An upright servo motor drives the reducer in a robot's wrist. Between motor and housing we need a part that centres the motor and keeps the reducer's grease out of it.

Datum: the motor's mounting face, looking down.
- Motor: 130 mm square flange with 16 mm corner chamfers, a 110 mm spigot 4 mm high, and four M8 screws on a 145 mm circle.
- Its shaft carries a gear whose hub is 35 mm across; a 35 x 52 x 7 lip seal runs on it.
- Housing: a flat pad 23 mm down, with a 60 mm bore and threads for the same four screws.

The motor weighs 8 kg and gives about 22 N m at its peak. The wrist is shaken at every stop and splashed, and its mass counts against the payload. Fitters change the motor from above. Quantity: 300 a year.

The 23 mm between motor and pad sets the thickness. A plate milled from 6061-T6 keeps the wrist light and needs no pattern.

Its outline follows the motor's flange, chamfers included, so no ledge holds water. On top, a 110 mm seat, 5 mm deep, takes the 4 mm spigot without touching its end. Below it a 52 mm seat holds the lip seal, with a lead-in, and a 39 mm hole lets the gear's 35 mm hub through.

Underneath, a spigot 4 mm high, slightly under 60 mm across, centres the plate in the housing. The motor and the housing's bore are so centred on one part. An O-ring groove outside the spigot closes this lower joint to grease and splashes. The upper joint has no ring: left bare, it would let water creep in under the motor's flange and stand on the lip seal. Soft sealant closes it, in a thin, unbroken bead on the plate's top, on a 120 mm circle between the 110 mm seat and the screw holes. Even at the middle of each side, the land there is 9 mm wide. The sealant doesn't harden, so the motor still lifts off; at each change the fitter wipes both faces clean and lays a new bead.

Four 9 mm holes let the motor's own screws clamp everything; the plate needs none of its own.

CAD program (build123d, mm):

```python
"""Wrist adapter."""

import math
from types import SimpleNamespace as Sizes
from build123d import *

def polar(r, angle):
    return r * math.cos(math.radians(angle)), r * math.sin(math.radians(angle))


def circle_of(r, count, first=0):
    return [polar(r, first + 360 * k / count) for k in range(count)]


LEAD = 0.8                                     # lead-in of bores, seats and spigots
SEAT_LEAD = 0.6
LEAD_ANGLE = 30
SLIP = 0.03
CLEAR = {3: 3.4, 4: 4.5, 5: 5.5, 6: 6.6, 8: 9, 10: 11, 12: 13.5, 14: 15.5, 16: 17.5}
POINT = 0.3                                    # a 118 degree drill's point, in diameters
GROOVE_W = 3.5
GROOVE_DEPTH = 2
SEAL_35 = Sizes(d=35, od=52, w=7)
SIGNAL_PLUG = Sizes(d=23, socket=8, h=23, outlet=14)
WRIST_MOTOR = Sizes(frame=130, corner=16, flange=12, body=118, spigot=110, pilot=4, bolt_r=72.5, m=8, shaft=22, reach=55, key=(6, 6, 32), end_m=8, block=None, neck=None, heads=[(270, 67, 6)],
                    stator=(104, 64), brake=26, cap=((110, 24), (100, 11), (82, 30)), plug=SIGNAL_PLUG, length=133, power_at=(90, 32), signal_at=(90, 66), box_at=None, eye_at=None)
WRIST_ADAPTER_T = 23
WRIST_ROOM = 60


def half_section(profile):
    """(diameter, z) corners, with a chamfer as a third number, as (radius, z) points."""
    spots, points = [Vector(p[0] / 2, p[1]) for p in profile], []
    for i, p in enumerate(profile):
        ends = (spots[i - 1], spots[(i + 1) % len(spots)])
        points += [spots[i] + (end - spots[i]).normalized() * p[2] for end in ends] if len(p) == 3 else [spots[i]]
    return [(p.X, p.Y) for p in points]


def turned(*profile):
    """A round body about Z from the corners of its half section."""
    with BuildPart() as body:
        with BuildSketch(Plane.XZ):
            Polygon(*half_section(profile), align=None)
        revolve(axis=Axis.Z)
    return body.part


def ring(bore, od, z0, z1):
    return turned((bore, z0), (od, z0), (od, z1), (bore, z1))


def bore(steps, lead=LEAD):
    """The room of a stepped bore, (diameter, depth) from its mouth at z = 0 downward; a third number is the lead-in of a seat further in."""
    d, top = steps[0]
    corners = [(0, 0), (d + 2 * lead, 0), (d, -lead), (d, -top)]
    for d, depth, *taper in steps[1:]:
        corners += [(d + 2 * sum(taper), -top), (d, -top - lead_length(sum(taper))), (d, -depth)]
        top = depth
    return turned(*dict.fromkeys(corners), (0, -top))


def lead_length(lead):
    return lead / math.tan(math.radians(LEAD_ANGLE))


def drilled(d, depth):
    return turned((0, 0), (d, 0), (d, -depth), (0, -depth - POINT * d))


def cut(room, frame, spots=((0, 0),)):
    """Takes a room out of the piece that is being built, at each spot of a frame."""
    add([frame * Pos(*spot) * room for spot in spots], mode=Mode.SUBTRACT)


def face_groove(d):
    """The room of an O-ring of bore d in a face, below z = 0."""
    return ring(d - 0.5, d - 0.5 + 2 * GROOVE_W, -GROOVE_DEPTH, 0)


def motor_holes(motor):
    return circle_of(motor.bolt_r, 4, 45)


def motor_seat(motor, seal, depth):
    """The stepped bore under a motor: its spigot's seat, the lip seal's, and the way for the gear."""
    return [(motor.spigot, motor.pilot + 1), (seal.od, motor.pilot + 4 + seal.w, SEAT_LEAD), (seal.d + 4, depth)]


ADAPTER_SPIGOT, ADAPTER_GROOVE = 4, 10


def motor_square(motor):
    """A motor flange's outline."""
    with BuildSketch() as square:
        Rectangle(motor.frame, motor.frame)
        chamfer(square.vertices(), motor.corner)
    return square.sketch


motor = WRIST_MOTOR
seal = SEAL_35
thickness = WRIST_ADAPTER_T
pilot = WRIST_ROOM

with BuildPart() as plate:
    extrude(motor_square(motor), -thickness)      # at each fitting its top takes a bead of soft sealant, on a 120 circle round the motor's seat
    add(turned((0, -thickness), (pilot - SLIP, -thickness), (pilot - SLIP, -thickness - ADAPTER_SPIGOT, LEAD), (0, -thickness - ADAPTER_SPIGOT)))
    cut(bore(motor_seat(motor, seal, thickness + ADAPTER_SPIGOT)), Pos())
    cut(drilled(CLEAR[motor.m], thickness), Pos(), motor_holes(motor))
    cut(face_groove(pilot + ADAPTER_GROOVE), Pos(0, 0, -thickness) * Rot(180, 0, 0))

result = plate.part
```
